- Job: carries the turning camera head of a patrol robot above its axle.
- Datum: middle of the seat on the axle beam; x right, y forward, z up.
- Seat: four M5 studs at x ±76, y −30 and 16, between beam flanges with inner faces at y ±52. Axle clamps begin at x ±112.
- Top: the head's deck lies at z 400 on four M4 studs, which point down at x ±50, y −32 and 18.
- The deck comes in from behind with its motor hanging below it, on a plate 78 wide.
- Front: smoke sensor on two M3 screws at x ±12, z 226, facing forward at y 48; cable-clip post, M5, at x −17, z 181.
- Cables cross from side to side at several heights, and forward low down.
- Load at the deck, on the head's axis at y 10: 100 N sideways with 15 N m, or 250 N down, or 8 N m of twist.
- Indoors; 200 a year.

The motor enters from behind, so the mast is a channel open at the back, 124 wide and 92 deep. It is laser-cut from 2 mm 5052 and folded, which needs no tool of its own.

The feet turn outward, where a spanner reaches the nuts. The top lips turn inward under the deck and stop at x ±41, which leaves 82 between them for what hangs from the deck.

The sideways load makes 100 × 0.4 + 15 = 55 N m at the foot, or 451 N in each wall, 122 apart. It doesn't lift a foot evenly. The front wall carries the 100 N, so 100 × 0.4/0.122 = 328 N of the lift comes in at y 47, and only the other 123 N midway between the studs. As the front wall stands 37 ahead of the head's axis, the deck also pushes the lifted wall back with 100 × 37/122 = 30 N. About the rear stud, the front one holds (328 × 77 + 123 × 23 + 30 × 400)/46 = 871 N. Under a bare nut, with 11 to its edge and half of the foot's 74, that would be 871 × 11/24.7 = 388 MPa, against the alloy's 160. The twist puts 8/0.122 × 0.4/0.046 = 570 N on a stud, which would be 254 MPa. Neither sum counts on the deck's stiffness.

Bare nuts would thus leave the feet too weak, by a factor of 2.4. So a bar of zinc-plated S235, 74 × 22 × 4, lies on each foot under its nuts, from x 65 to 87. Its two 5.5 holes are 46 apart on its middle line, so it fits either way round. The bar cuts the 11 to 4, which leaves 871 × 4/24.7 = 141 MPa, and 570 × 4/24.7 = 92 MPa from the twist. The bar itself bears 871 × 11/98.7 = 97 MPa, against 235. The bars are pieces of their own, so the model below shows the mast without them.

Foot, bar and lock nut take 2 + 4 + 6.2 = 12.2 of a stud. The base plate's designer is therefore asked for M5 × 20 studs here, which stand 15 above the seat; M5 × 15 would stand only 10.

Three windows of 44 × 70 in each side and one low in the front pass the cables. Their corners are rounded to 12. They leave 22 or more of wall on each side.

The model, in CadQuery:

```python
"""Mast. An upright channel with feet turned out and lips turned in; z = 0 is the top of the beam's floor, on which the feet stand.

MAST_WINDOW_ZS, SMOKE_Z and the height in CLIP_SCREW count from the room's floor, 99 lower.
"""

import cadquery as cq

WALL = 3
FLOOR_Z, SHOULDER_TOP = 91, 505
PLATE_T, SHEET_T = 3, 2
PLATE_Z = FLOOR_Z + WALL
PLATE_TOP = PLATE_Z + PLATE_T
BEAM_TOP = PLATE_TOP + SHEET_T
MAST_W, MAST_BACK, MAST_FRONT, MAST_TAB_FRONT, MAST_FOOT_X, MAST_LIP_X = 124, -44, 48, 30, 88, 41
MAST_WINDOW, MAST_WINDOW_ZS = (44, 70), (185, 290, 395)
CLIP_SCREW = (-17, 280)
SMOKE_Z, SMOKE_PITCH = 325, 24
DECK_TOP = SHOULDER_TOP - WALL
DECK_Z = DECK_TOP - PLATE_T
CLEAR = {2: 2.4, 3: 3.4, 4: 4.5, 5: 5.5, 6: 6.6, 10: 10.5}


def grid(pitch, at=(0, 0)):
    """The four corners of a rectangle."""
    return [(at[0] + i * pitch[0] / 2, at[1] + j * pitch[1] / 2) for i in (-1, 1) for j in (-1, 1)]


MAST_STUDS = grid((152, 46), (0, -7))
DECK_STUDS = grid((100, 50), (0, -7))
SMOKE_SCREWS = [(SMOKE_PITCH / 2, SMOKE_Z), (-SMOKE_PITCH / 2, SMOKE_Z)]


def rear(y):
    """A plane across the robot that looks back; its points are (x, z)."""
    return cq.Workplane("XZ", origin=(0, y, 0))


t, x, top = SHEET_T, MAST_W / 2, DECK_Z - BEAM_TOP

# the channel, bent at an inside radius of one thickness
channel = (
    cq.Workplane("XY", origin=(0, MAST_BACK, 2 * t))
    .box(MAST_W, MAST_FRONT - MAST_BACK, top - 4 * t, centered=(True, False, False))
    .edges("|Z and >Y")
    .fillet(2 * t)
)
inside = (
    cq.Workplane("XY", origin=(0, MAST_BACK, 2 * t))
    .box(MAST_W - 2 * t, MAST_FRONT - t - MAST_BACK, top - 4 * t, centered=(True, False, False))
    .edges("|Z and >Y")
    .fillet(t)
)

# a side with its foot and lip
tabs = (
    rear(MAST_BACK)
    .moveTo(MAST_FOOT_X, 0)
    .lineTo(x + t, 0)
    .tangentArcPoint((-2 * t, 2 * t))
    .lineTo(x - t, top - 2 * t)
    .tangentArcPoint((-t, t))
    .lineTo(MAST_LIP_X, top - t)
    .lineTo(MAST_LIP_X, top)
    .lineTo(x - 2 * t, top)
    .tangentArcPoint((2 * t, -2 * t))
    .lineTo(x, 2 * t)
    .tangentArcPoint((t, -t))
    .lineTo(MAST_FOOT_X, t)
    .close()
    .extrude(MAST_BACK - MAST_TAB_FRONT)
)
mast = channel.cut(inside).union(tabs).union(tabs.mirror("YZ"))

# cable ways
side_windows = (
    cq.Workplane("YZ")
    .pushPoints([(0, z - BEAM_TOP) for z in MAST_WINDOW_ZS])
    .rect(*MAST_WINDOW)
    .extrude(MAST_W, both=True)
    .edges("|X")
    .fillet(12)
)
front_window = (
    rear(MAST_FRONT)
    .center(0, MAST_WINDOW_ZS[0] - BEAM_TOP)
    .rect(*MAST_WINDOW)
    .extrude(t)
    .edges("|Y")
    .fillet(12)
)
mast = mast.cut(side_windows).cut(front_window)

# a steel bar, 4 thick, lies on each foot under the nuts
mast = mast.cut(cq.Workplane("XY").pushPoints(MAST_STUDS).circle(CLEAR[5] / 2).extrude(t))
mast = mast.cut(
    cq.Workplane("XY", origin=(0, 0, top - t)).pushPoints(DECK_STUDS).circle(CLEAR[4] / 2).extrude(t)
)
mast = mast.cut(
    rear(MAST_FRONT)
    .pushPoints([(sx, z - BEAM_TOP) for sx, z in SMOKE_SCREWS])
    .circle(CLEAR[3] / 2)
    .extrude(t)
)
mast = mast.cut(
    rear(MAST_FRONT)
    .pushPoints([(CLIP_SCREW[0], CLIP_SCREW[1] - BEAM_TOP)])
    .circle(CLEAR[5] / 2)
    .extrude(t)
)

result = mast
```
